- In a robot hand, one gearmotor bends and straightens a finger's knuckle with two cords of 0.6 mm. This drum winds the straightening cord. Need: 120 a year.
- Heights are from the outer face of the motor's frame.
- Bearings: 5 x 9 x 3 from -3 to 0, and 4 x 9 x 2.5 from 6.9 to 9.4.
- Motor shaft: 3 mm with a flat at 2.5, ending at 0.7.
- The bending cord's drum sits above, on a taper of 8° per side: bore 4.94 at 3.9, 4.1 at 6.9. An M2.5 screw from the top clamps it through the upper bearing's inner ring.
- This cord leaves at height 2.3.
- Over the knuckle's range the bending cord moves 17.5 mm on a 3.6 mm radius, at a growing rate. This one must move 12.2 mm in step, within about 0.15.
- Peak torque 0.6 N m. A post stands 5.2 from the axis.

The two cords move different lengths in one turn of the motor, so this drum needs a smaller radius. The turn is 17.5 / 3.6 = 4.86 rad, and 12.2 / 4.86 gives about 2.5 mm. I take 2.55 to the cord's centre. A concentric groove would drift out of step because the other cord's rate grows, so the groove is set 0.35 mm off centre and its lever varies from 2.2 to 2.9 mm. At the shortest lever 0.6 N m pulls 273 N.

I turn the spool from free-cutting brass and mill only the eccentric groove. One piece carries both bearing seats, so the cord's pull doesn't bend the motor's shaft. That shaft enters a broached D bore which ends at 1.0, below the groove. At the groove only the 2.05 mm tapping drill passes through, and the thinnest wall is just under 0.9 mm.

The flanges are 8.6 mm across, clear of the post. A hole through the lower one would pass the cord's end, but its knot wouldn't fit: it is about 1.5 mm thick, and between flange and bearing there is only 0.4 mm, so it would jam there. I therefore drill a radial hole of 0.8 mm at height 2.3, from the groove's floor into the 2.05 mm bore, and round its edges with abrasive cord, which the model leaves out. The cord's end goes in from the groove and out at the top, is knotted and is drawn back before the screw goes in. The knot then sits inside the bore from about 1.55 to 3.05, between the motor's shaft, which ends at 0.7, and the thread, which ends at 3.3. Seen from the top, the hole lies 90° anticlockwise from the side to which the groove is offset. The turn of 4.86 rad takes up 278° of the groove, and there the hole lies in the 82° left free; anywhere else the cord would have to lap over itself and would fall out of step. Above the flanges rises the cone for the second drum, with the M2.5 thread inside.

The model, in CadQuery:

```python
"""Extensor spool."""

from math import cos, radians, sin, sqrt, tan
import cadquery as cq

EDGE = 0.3  # lead-in on small pieces
TIGHT = 0.01  # onto the radius of a pressed shaft
FLOAT = 0.01  # off the radius of the stem, on which the upper bearing's inner ring slides
BOND = 0.05  # from the radius of the upper bearing's bore to the taper's radius at that bearing's lower face
PITCH = {1.6: 0.35, 2: 0.4, 2.5: 0.45, 3: 0.5, 4: 0.7, 6: 1, 8: 1, 12: 1}  # of a thread, by its diameter; those of 8 and 12 are fine threads
MOTOR_SHAFT_R = 1.5
MOTOR_FLAT = 1
SPOOL_R, SPOOL_PITCH_R, SPOOL_GAP, SPOOL_LOWER, SPOOL_UPPER, SPOOL_FOOT, SPOOL_HUB = 4.3, 3.6, 0.4, 3.2, 3, -4, 5
SPOOL_TAPER, EXTENSOR_PITCH_R, CAM_THROW, CAM_ANGLE = 8, 2.55, 0.35, 45
SPOOL_BEARING, STEM_BEARING = (2.5, 4.5, 3), (2, 4.5, 2.5)  # MR95 and 618/4: radii and width
GROOVE_W = 1.1
TENDON_D = 0.6
TENDON_LEVEL = 2.3  # above the outer face of the motor's frame

SPOOL_SPLIT = SPOOL_GAP + SPOOL_LOWER
SPOOL_TOP = SPOOL_SPLIT + SPOOL_UPPER
STEM_BEARING_Z = SPOOL_TOP + EDGE
STEM_TOP = STEM_BEARING_Z + STEM_BEARING[2]
CONE_R = STEM_BEARING[0] + BOND
SHAFT_PLAY = 0.03


def on_the_cone(z):
    return CONE_R + (STEM_BEARING_Z - z) * tan(radians(SPOOL_TAPER)), z


def groove(rim_r, pitch_r, z, width=GROOVE_W):
    root = pitch_r - TENDON_D / 2
    return [(rim_r, z - width / 2), (root, z - width / 2), (root, z + width / 2), (rim_r, z + width / 2)]


def lower_spool_section():
    """The half section of the spool, as (radius, z) points."""
    journal_r, stem_r, shoulder_r = SPOOL_BEARING[0] + TIGHT / 4, STEM_BEARING[0] - FLOAT, SPOOL_BEARING[0] + 0.4
    top, edge = STEM_TOP - EDGE, 0.2
    return [(0, SPOOL_FOOT), (journal_r - edge, SPOOL_FOOT), (journal_r, SPOOL_FOOT + edge), (journal_r, 0),
            (shoulder_r, 0), (shoulder_r, SPOOL_GAP), (SPOOL_R, SPOOL_GAP),
            *groove(SPOOL_R, SPOOL_PITCH_R, TENDON_LEVEL), (SPOOL_R, SPOOL_SPLIT),
            on_the_cone(SPOOL_SPLIT), on_the_cone(SPOOL_TOP - EDGE), (stem_r, SPOOL_TOP),
            (stem_r, top - edge), (stem_r - edge, top), (0, top)]


def motor_shaft(play=0.0):
    """The gear motor's D shaft, 3 with a flat at 2.5."""
    r, flat = MOTOR_SHAFT_R + play, MOTOR_FLAT + play
    half = sqrt(r**2 - flat**2)
    return (
        cq.Workplane("XY", origin=(0, 0, SPOOL_FOOT))
        .moveTo(flat, half)
        .threePointArc((-r, 0), (flat, -half))
        .close()
        .extrude(SPOOL_HUB)
    )


def extensor_cam():
    """A plain ring that cuts the eccentric groove."""
    angle = radians(CAM_ANGLE)
    return (
        cq.Workplane("XY", origin=(0, 0, TENDON_LEVEL - GROOVE_W / 2))
        .center(CAM_THROW * cos(angle), CAM_THROW * sin(angle))
        .circle(SPOOL_R)
        .circle(EXTENSOR_PITCH_R - TENDON_D / 2)
        .extrude(GROOVE_W)
    )


def tendon_hole(angle):
    """From the groove's floor into the bore, in which the tendon's knot sits. Its edges are rounded after drilling."""
    return (
        cq.Workplane("YZ", origin=(0, 0, TENDON_LEVEL))
        .circle(0.8 / 2)
        .extrude(EXTENSOR_PITCH_R)
        .rotate((0, 0, 0), (0, 0, 1), angle)
    )


def tapped_bore():
    top = cq.Workplane("XY", origin=(0, 0, STEM_TOP - EDGE))
    drilled = top.circle((2.5 - PITCH[2.5]) / 2).extrude(-(STEM_TOP - SPOOL_FOOT))
    thread = top.circle(2.5 / 2).extrude(-5.8)
    return drilled.union(thread)


def make_extensor_spool():
    """The lower spool of a finger's knuckle. The flexor lifts off the joint and travels 17.5 at a growing rate, the extensor 12.2. The groove is an eccentric
    that pays the extensor out in step, within 0.15 either way, so that the tendons' own stretch holds their 30 N within 4 N"""
    return (
        cq.Workplane("XZ")
        .polyline(lower_spool_section())
        .close()
        .revolve(360, (0, 0, 0), (0, 1, 0))
        .cut(extensor_cam())
        .cut(motor_shaft(SHAFT_PLAY))
        .cut(tapped_bore())
        .cut(tendon_hole(CAM_ANGLE + 90))  # in the part of the groove that the tendon leaves free
    )


result = make_extensor_spool()
```
